Each side of a rover rocks on a short fixed axle that sticks out from the end of a crossbeam. Two are used on every rover, 100 a year.

With the beam's end face as zero and distances outward:
- The beam is 20 mm wide and 40 high, with two M5 threads, 12 mm deep, 10 mm above and below the axis.
- The rocker's hub has two polymer bushes of 10.03 mm bore. Their outermost faces lie at 8 and 36 mm; the inner one runs against the axle.
- A washer and an M5 screw on the end keep the hub on, with a little end play.
- A cover leaves a 35 mm round space near the beam.
- Worst load: 411 N upward, shock included, at the wheels' middle plane, 63 mm out.
- The rocker swings ±14°, in mud and water.

The load acts well outside the bushes, so bending at the root governs: 411 × (63 − 8) = 22.6 Nm. On a 9.97 mm shank with a modulus of 97 mm³ that is 232 MPa. A sharp corner there, with only the 0.2 mm radius that a turning tool leaves, about triples that, to 700 MPa. Stainless 420, bought hardened and tempered to a yield of 600 MPa, wouldn't break at once, but its skin would yield there and repeated shocks might crack it. So the corner has a 0.4 mm radius: the factor is about 2.4 and the peak 560 MPa, 7% below the yield, and the 0.5 mm chamfer in the bush's mouth clears the radius. The steel also resists rust under the bushes.

Shank and flange are turned from one bar in one chucking, so the face that the bush runs on is square to the journal. The shank leaves 0.06 mm of play in the bushes. At 36.2 mm overall it stands 0.2 mm beyond the outer bush, which is the end play once the washer is tight.

The flange is 34 mm across and 8 mm thick. Its two screw heads sink 5.3 mm, below the face that the hub turns against; their 9 mm counterbores miss the shank by 0.5 mm and the radius at its root by 0.1 mm. The end is tapped M5, 11 mm deep.

The part in build123d (millimetres):

```python
"""Pivot axle."""

from functools import cache
from build123d import *

CLEAR = {2: 2.2, 2.2: 2.7, 2.5: 2.7, 3: 3.4, 4: 4.5, 5: 5.5}
PITCHES = {2: 0.4, 2.5: 0.45, 3: 0.5, 4: 0.7, 5: 0.8}
LEAD_IN = 0.5
CELL = 20
AXLE_D, AXLE_FLANGE_D, AXLE_FLANGE_T, AXLE_SINK, AXLE_LENGTH = 10, 34, 8, 5.3, 36.2
AXES = {"x": (1, 0, 0), "y": (0, 1, 0), "z": (0, 0, 1)}
CUT = Mode.SUBTRACT


def across(axis, at):
    """The sketch plane square to an axis; it carries the other two coordinates in their usual order."""
    return {"x": Plane.YZ.offset(at), "y": Plane.XZ.offset(-at), "z": Plane.XY.offset(at)}[axis]


def prism(sketch, axis, start, end, mode=Mode.ADD):
    """Extrudes a sketch along an axis, from start to end."""
    extrude(across(axis, min(start, end)) * sketch, amount=abs(end - start), dir=AXES[axis], mode=mode)


def rounds(d, points):
    with BuildSketch() as sketch:
        with Locations(*points):
            Circle(d / 2)
    return sketch.sketch


def outline(points):
    """A polygon; a third number rounds that corner."""
    with BuildSketch() as sketch:
        area = sum(a[0] * b[1] - b[0] * a[1] for a, b in zip(points, [*points[1:], points[0]]))
        Polygon(*[p[:2] for p in (points if area > 0 else points[::-1])], align=None)
        for x, y, r in (p for p in points if len(p) == 3):
            fillet(sketch.vertices().sort_by_distance((x, y, 0))[0], r)
    return sketch.sketch


def holes(axis, start, end, d, points=((0, 0),)):
    prism(rounds(d, points), axis, start, end, CUT)


def tapped(axis, face, way, d, deep, points=((0, 0),)):
    """Blind threads; the tap drill goes three pitches further."""
    holes(axis, face, face + way * deep, d, points)
    holes(axis, face, face + way * (deep + 3 * PITCHES[d]), d - PITCHES[d], points)


def turned(profile, mode=Mode.ADD):
    """Revolves an outline of diameters and heights about z."""
    revolve(Plane.XZ * outline([(d / 2, z) for d, z in profile]), Axis.Z, mode=mode)


def core_bores(cells):
    return [(0, 0)] if cells == 1 else [(-CELL / 2, 0), (CELL / 2, 0)]


AXLE_SHANK = AXLE_D - 0.03  # running fit in the polymer bushes
AXLE_OUTSIDE = [(AXLE_SHANK - 2 * LEAD_IN, AXLE_LENGTH), (AXLE_SHANK, AXLE_LENGTH - LEAD_IN), (AXLE_SHANK, AXLE_FLANGE_T),
                (AXLE_FLANGE_D - 2 * LEAD_IN, AXLE_FLANGE_T), (AXLE_FLANGE_D, AXLE_FLANGE_T - LEAD_IN), (AXLE_FLANGE_D, 0)]
AXLE_THREAD, AXLE_SINK_D = 11, 9
AXLE_ROOT_R = 0.4  # eases the stress at the shank's root, and clears the chamfer in the bush's mouth


@cache
def make_pivot_axle():
    with BuildPart() as part:
        turned([(0, AXLE_LENGTH), *AXLE_OUTSIDE, (0, 0)])
        fillet(part.edges().filter_by(GeomType.CIRCLE).sort_by_distance((0, 0, AXLE_FLANGE_T))[0], AXLE_ROOT_R)
        tapped("z", AXLE_LENGTH, -1, 5, AXLE_THREAD)
        holes("z", 0, AXLE_FLANGE_T, CLEAR[5], core_bores(2))
        holes("z", AXLE_FLANGE_T - AXLE_SINK, AXLE_FLANGE_T, AXLE_SINK_D, core_bores(2))
    return part.part


result = make_pivot_axle()
```
